- Holds a ring magnet on a gripper's piston, for switches outside, and acts as the stop at the end of the 6.9 mm up-stroke.
- Datum: the piston's top face, on which it sits.
- A plunger's 10.95 mm spigot passes through it; the plunger's shoulder, 13 mm across, clamps it at height 1.5 with 3.75 kN.
- Magnet: 40 × 32 × 3 mm, brittle; it must carry no stop load.
- Above, with the piston down: a 22 mm boss ends at 8.8, and the ring-shaped stop face around it, out to 49 mm diameter, lies at 13.5.
- Stop load: 1,375 N, every cycle.
- 0 to 60 °C, in oil-free compressed air and seal grease.
- Quantity: 1,500 a year.

The part is round throughout, so it is turned from 6061-T6 bar in two chuckings.

It is a cup 6.6 mm high, which meets the stop face after 6.9 mm. The 23 mm bore passes over the boss, and the 1.5 mm floor stays 0.4 mm below it at full stroke. The shoulder bears on about 28 mm², so clamping gives 3,750 / 28 = 134 MPa, which 6061-T6 carries.

The magnet sits under the 40 mm flange, around a hub 3.2 mm high. The hub is 0.2 mm longer than the magnet, so the stop load goes through aluminium and misses the ring. Only a 1 mm band of the hub, 31.8 mm across, centres the magnet. Below it the hub is relieved to 31 mm for a 0.5 mm bead of elastic adhesive. At 60 °C the hub grows by about 0.03 mm, and the bead takes this up where a rigid bond would stretch the magnet.

The part in build123d (millimetres):

```python
"""Magnet carrier."""

import math
from build123d import *

JAW_STROKE = 6
RAMP_ANGLE = 41  # from the piston's axis
RAMP_SLOPE = math.tan(math.radians(RAMP_ANGLE))
PISTON_STROKE = JAW_STROKE / RAMP_SLOPE
EDGE = 0.3  # broken edges and small lead-ins
LEAD = 0.5  # lead-in of bores, spigots and guides
ROOF_Z = 30.5
END_TOP_Z = 9.5
PISTON_Z = END_TOP_Z
PISTON_H = 7.5
SOCKET_D = 11
CARRIER_Z = PISTON_Z + PISTON_H
CARRIER_D, CARRIER_H = 40, ROOF_Z - PISTON_STROKE - CARRIER_Z  # its top is the open stop
CARRIER_HUB_D, CARRIER_HUB_H = 31.8, 3.2  # holds the magnet against the flange, clear of the piston and of the stop's load
CARRIER_PILOT_H = 1  # only this band under the flange centres the magnet, and it stays dry
CARRIER_CUP_D, CARRIER_FLOOR = 23, 1.5  # passes over the body's boss
MAGNET_BORE = 32
BOND_GAP = 0.5  # below its pilot the hub is relieved for a bead of elastic adhesive, which gives as the warm aluminium grows
CARRIER_BOND_D = MAGNET_BORE - 2 * BOND_GAP


def half_section(points):
    """The face that a turned piece is revolved from; points are (radius, z)."""
    with BuildSketch(Plane.XZ) as section:
        with BuildLine():
            Polyline(*points, close=True)
        make_face()
    return section.sketch


CARRIER_PILOT_Z = CARRIER_HUB_H - CARRIER_PILOT_H
CARRIER_BOND_H = CARRIER_PILOT_Z - (CARRIER_HUB_D - CARRIER_BOND_D) / 2  # a 45 degree cone leads the magnet from the relief onto the pilot
CARRIER_HUB = [(CARRIER_BOND_D / 2 - EDGE, 0), (CARRIER_BOND_D / 2, EDGE), (CARRIER_BOND_D / 2, CARRIER_BOND_H), (CARRIER_HUB_D / 2, CARRIER_PILOT_Z), (CARRIER_HUB_D / 2, CARRIER_HUB_H)]
CARRIER_OUTSIDE = [*CARRIER_HUB, (CARRIER_D / 2, CARRIER_HUB_H), (CARRIER_D / 2, CARRIER_H - EDGE), (CARRIER_D / 2 - EDGE, CARRIER_H)]
CARRIER_CUP = [(CARRIER_CUP_D / 2 + LEAD, CARRIER_H), (CARRIER_CUP_D / 2, CARRIER_H - LEAD), (CARRIER_CUP_D / 2, CARRIER_FLOOR), (SOCKET_D / 2 + EDGE, CARRIER_FLOOR), (SOCKET_D / 2, CARRIER_FLOOR - EDGE), (SOCKET_D / 2, 0)]

with BuildPart() as carrier:
    revolve(half_section(CARRIER_OUTSIDE + CARRIER_CUP), Axis.Z)

result = carrier.part
```
